A rover's fenders are screwed to its side walls with M5 screws into nuts in the wall. The lid's skirt hangs 4 mm outside the wall and ends 14 mm above the screws' line, and the lid must lift off with the fenders in place. So each screw needs something that holds the fender's flange 6 mm off the wall. There are ten places on a rover, 1,000 a year. At two of them on each side a lifting handle is attached as well: 380 N upward, 33 mm out from the wall, shared by two screws. That load tries to tilt the joint. Expect mud and rain.

At the handle the spacer is more than a distance piece. 380 N at 33 mm is 12.5 N m, so each of the two screws has to resist 6.3 N m of tilting, and the spacer's rim is what it levers on. With a 16 mm outside diameter and 0.5 mm edge bevels the rim lies 7.5 mm from the screw, and the extra pull is about 840 N. A 10 mm spacer would raise it to about 1.4 kN. Going much wider would bring it near the lid's skirt.

The length is 6 mm, which leaves 2 mm between skirt and fender. The bore is 5.5 mm for the M5 screw. It is turned from 6061 bar and clear-anodised. All ten places use the same piece, so none can be mixed up.

The model, in build123d:

```python
"""Fender spacer."""

from functools import cache
from build123d import *

EDGE = 0.5  # lead-in on turned and bored edges
CLEAR = {3: 3.4, 4: 4.5, 5: 5.5, 6: 6.6, 8: 9}
TUB_X = 165
FENDER_IN = 171
FENDER_SPACER = [(16, FENDER_IN - TUB_X)]


def spun(points, mode=Mode.ADD):
    """A section of (radius, z) revolved about z."""
    with BuildSketch(Plane.XZ) as section:
        Polygon(*points, align=None)
    revolve(section.sketch, Axis.Z, mode=mode)


def contour(steps, inside=False):
    """(radius, z) along a stepped shaft or bore, with a lead-in on every edge that stands out."""
    way, points, z0 = (1 if inside else -1), [], 0
    for k, (d, z1) in enumerate(steps):
        before, after = (way * (steps[j][0] - d) if 0 <= j < len(steps) else 9 for j in (k - 1, k + 1))
        points += [(d / 2 + way * EDGE, z0), (d / 2, z0 + EDGE)] if before > 2 else [(d / 2, z0)]
        points += [(d / 2, z1 - EDGE), (d / 2 + way * EDGE, z1)] if after > 2 else [(d / 2, z1)]
        z0 = z1
    return points


def turned(steps, bores=None):
    spun(contour(steps) + (contour(bores, True)[::-1] if bores else [(0, steps[-1][1]), (0, 0)]))


def sleeve(steps, hole):
    with BuildPart() as part:
        turned(steps, [(hole, steps[-1][1])])
    return part.part


@cache
def make_fender_spacer():
    return sleeve(FENDER_SPACER, CLEAR[5])


result = make_fender_spacer()
```
